Needed: a guard that keeps a servo motor's leads away from its turning shaft, between the potted winding and the encoder room. Z rises from the top of the winding's circuit board, Y from the shaft axis; sizes in mm.

- Leads: three of 1.5 leave the board at Y 15.3, X 0 and ±4.6; one of 1.4 at (5, 18.8).
- Board: 1.6 thick, with two 1.5 holes at (±8, 13.3). Soldered coil ends stand 0.5 proud of it at (±2.5, 19.3) and (±7.5, 18).
- Resin is poured 3.5 deep over the board and must also fill the space under the guard.
- Far end: a rounded window centred on Y 17.8, 12 × 6 at Z 37.4 and widening to 12.7 × 6.7 at Z 41.9. The end piece is pushed over blind.
- Bearing hub: radius 13.5 to 14.1 beside the far half. Body bore: radius 24. Inside it, from Z 32.9 to 37.4, lies the end piece's rim, whose inner radius narrows from 21.8 to 21.4.
- About 120 °C at the resin.
- 20,000 a year; the guard slides down the soldered leads.

A hollow, tapered shape in heat suits an injection moulding, in PPS with 40% glass, which stays stiff at 120 °C.

The tube is a flattened oval with 1 mm walls. Its foot is 17 × 8 mm and takes in all four leads; its nose is 11 × 5 mm, with a 9 × 3 mm passage in which they lie side by side. The taper lets one core draw out of the foot, and guides the window over the nose. About 0.2 mm a side remains at the window's narrow end. The tube also leans outward by 0.6 mm and stays about 1 mm clear of the bearing hub.

Two pegs, 1.4 mm across, enter the board. Their shoulders hold the foot 1 mm above it, so resin runs underneath. A flange, 21 × 10 mm and 1.2 mm thick, then lies wholly inside the 3.5 mm of resin and anchors the duct without screws.

Until the resin has set, the pegs alone don't keep the duct upright. Its weight lies near Y 17, beyond their shoulders, which end at Y 14.5, and their play lets it tip outward by about 5°. That is over 3 mm at the nose, and the window would miss it. So the duct is potted in a jig: a bar across the body's open end, located as the end piece will be, in the bore and by the screw holes. A stepped slot in the bar lets the leads through, presses on the nose's rim to keep the duct down on its shoulders, and holds the nose at X 0, Y 17.8, within 0.1 mm, while the resin is poured and sets. That lies inside the 0.2 mm a side that the window leaves. The bar stays well above the resin and leaves room to pour, but each body that is curing needs a jig of its own.

CAD program (FreeCAD, mm):

```python
"""Lead duct. Shuts the phase and thermistor leads off from shaft and bearing. It stands on two pegs in the board, and its nose enters the shield."""

import FreeCAD as App
import Part
from FreeCAD import Vector
from math import radians, tan

ROWS = 3
ROW_LENGTH = 25
STACK_AT, STACK = 32, ROWS * ROW_LENGTH
STACK_END = STACK_AT + STACK
INSULATOR_H = 8.5
BOARD_AT = STACK_END + INSULATOR_H
BOARD_T = 1.6
BOARD_TOP = BOARD_AT + BOARD_T
DUCT_FOOT, DUCT_NOSE = (17, 8, 17.2), (11, 5, 17.8)  # width, height, distance from the axis
DUCT_WALL, DUCT_LIFT, DUCT_FLANGE, DUCT_FLANGE_AT, DUCT_FLANGE_T = 1, 1, (21, 10, 2), 16.8, 1.2
DUCT_PEGS = [(8, 13.3), (-8, 13.3)]
PEG_D = 1.4
PEG_SHOULDER = 2.4
CAVITY_FLOOR = 159


def lean(depth, angle):
    return depth * tan(radians(angle))


def drafted(d, z0, z1, angle):
    """A round boss or core that is d across at z0 and narrows toward z1."""
    depth = abs(z1 - z0)
    return Part.makeCone(d / 2, d / 2 - lean(depth, angle), depth, Vector(0, 0, z0), Vector(0, 0, z1 - z0))


def joined(arcs):
    """A closed wire through the arcs, with straight lines between them."""
    edges = []
    for arc, following in zip(arcs, arcs[1:] + arcs[:1]):
        edges += [arc, Part.makeLine(arc.Vertexes[-1].Point, following.Vertexes[0].Point)]
    return Part.Wire(edges)


def slot(width, height, at, z):
    r = height / 2
    x = width / 2 - r
    return joined([
        Part.makeCircle(r, Vector(x, at, z), Vector(0, 0, 1), -90, 90),
        Part.makeCircle(r, Vector(-x, at, z), Vector(0, 0, 1), 90, 270),
    ])


def rounded_rectangle(width, height, r, at, z):
    x, y = width / 2 - r, height / 2 - r
    corners = [(x, y, 0), (-x, y, 90), (-x, -y, 180), (x, -y, 270)]
    return joined([
        Part.makeCircle(r, Vector(cx, at + cy, z), Vector(0, 0, 1), start, start + 90)
        for cx, cy, start in corners
    ])


def duct_taper(inset):
    sections = []
    for z, (width, height, at) in ((DUCT_LIFT, DUCT_FOOT), (CAVITY_FLOOR - BOARD_TOP, DUCT_NOSE)):
        sections.append(slot(width - 2 * inset, height - 2 * inset, at, z))
    return Part.makeLoft(sections, True, True)


width, height, radius = DUCT_FLANGE
inset = lean(DUCT_FLANGE_T, 1)
flange = Part.makeLoft([
    rounded_rectangle(width, height, radius, DUCT_FLANGE_AT, DUCT_LIFT),
    rounded_rectangle(width - 2 * inset, height - 2 * inset, radius - inset, DUCT_FLANGE_AT, DUCT_LIFT + DUCT_FLANGE_T),
], True, True)

part = flange.fuse(duct_taper(0)).removeSplitter()
part = part.cut(duct_taper(DUCT_WALL)).removeSplitter()
nose_edges = [e for e in part.Edges if e.CenterOfMass.z > CAVITY_FLOOR - BOARD_TOP - 0.01]
part = part.makeFillet(0.3, nose_edges)

pegs = []
for x, y in DUCT_PEGS:  # they fit loosely: a jig holds the nose until the resin has set
    pegs.append(drafted(PEG_SHOULDER, DUCT_LIFT, 0, 1).translated(Vector(x, y, 0)))
    pegs.append(drafted(PEG_D, 0, -BOARD_T, 2).translated(Vector(x, y, 0)))

result = part.multiFuse(pegs).removeSplitter()
Part.show(result)
```
